In a gripper, two bell-crank levers turn a piston rod's stroke into the jaws' movement. This part carries levers and jaws, between the cylinder body above (58 in x, 44 in y) and a lid 27 mm below it. Origin: rod axis, at the body's underside; depths are downwards.

- Rod: 10 mm, through the middle.
- Levers: 8 thick, boss 7 across, turning on 4 mm m6 pins, 20 long, along x at y ±14, 14 deep. They must come out for repair. Each pin carries up to 360 N.
- Jaws: plates 40 wide (x) and 4 thick, lying on the lid, sliding 2 mm each way along y.
- M4 screws pass from lid to body at x ±24.5, y ±16.
- A sealing flange, 36 across, presses on the top with 550 N.

Make twenty a year.

The housing is a 58 x 44 x 27 block of 6061 aluminium, milled from two sides and hard anodised, since levers and jaws rub in it. The pins' seats are plugged for the anodising: a layer of 0.05 mm would narrow them by about 0.05 mm, and spoil their press fit.

The levers share a slot 8.2 wide and 42 long. Its corners have a radius of 3.5, and it keeps its full width out to y 17.5, where the bosses end. That leaves end walls of only 1 mm. The rod has a 12 mm hole. The jaws slide in a channel 40.2 wide and 4.1 deep.

Each pin slips through a 4.2 mm entry, 18 long, and is pressed into seats reamed to 3.98 on both sides of the slot. They hold 5.9 mm of pin each: 180 / (4 x 5.9) = 7.6 MPa. A 3 mm hole goes on through, to drive the pin out.

The entries cut into the M4 screws' holes, so the pins go in first, and the screws then bar their way out.

CAD program (CadQuery, mm):

```python
"""Lever housing. Here z = 0 lies 44 above the brief's origin: the cylinder body's underside is at z = -44."""

import cadquery as cq

CLEAR = {3: 3.4, 4: 4.5, 5: 5.5, 6: 6.6}

GRIP_HALF = (29, 22)
BODY_Z = -44
HOUSING_Z = -71
ROD_D = 10
PIVOT_Y = 14
PIVOT_Z = -58
LEVER_T = 8
PIVOT_MOUTHS, PIVOT_DEEP, PUNCH_D = [(-PIVOT_Y, PIVOT_Z), (PIVOT_Y, PIVOT_Z)], 41, 3
PIVOT_SEAT_D, PIVOT_ENTRY_D, PIVOT_ENTRY_L = 3.98, 4.2, 18  # the pins, m6, pass free through their entries and are pressed into seats reamed H7
JAW_HALF = 20
JAW_T = 4
JAW_PLAY = 0.1
STACK_BOLTS = [(x, y) for x in (-24.5, 24.5) for y in (-16, 16)]

HEIGHT = BODY_Z - HOUSING_Z
UPRIGHT = (True, True, False)

base = cq.Workplane("XY", origin=(0, 0, HOUSING_Z))
side = cq.Workplane("YZ", origin=(-GRIP_HALF[0], 0, 0))


def pivot_holes(d, length):
    """Round holes from the pivot mouths along x."""
    return side.pushPoints(PIVOT_MOUTHS).circle(d / 2).extrude(length)


lever_slot = (
    base.box(LEVER_T + 0.2, 2 * 21, HEIGHT, centered=UPRIGHT)
    .edges("|Z")
    .fillet(3.5)
)
jaw_slot = base.box(
    2 * (JAW_HALF + JAW_PLAY), 2 * GRIP_HALF[1], JAW_T + JAW_PLAY, centered=UPRIGHT
)

result = (
    base.box(2 * GRIP_HALF[0], 2 * GRIP_HALF[1], HEIGHT, centered=UPRIGHT)
    .edges("|Z")
    .fillet(1.5)
    .cut(lever_slot)
    .cut(base.circle((ROD_D + 2) / 2).extrude(HEIGHT))
    .cut(jaw_slot)
    .cut(pivot_holes(PIVOT_ENTRY_D, PIVOT_ENTRY_L))
    .cut(pivot_holes(PIVOT_SEAT_D, PIVOT_DEEP))
    .cut(pivot_holes(PUNCH_D, 2 * GRIP_HALF[0]))  # to drive the pins out
    .cut(base.pushPoints(STACK_BOLTS).circle(CLEAR[4] / 2).extrude(HEIGHT))
)
```
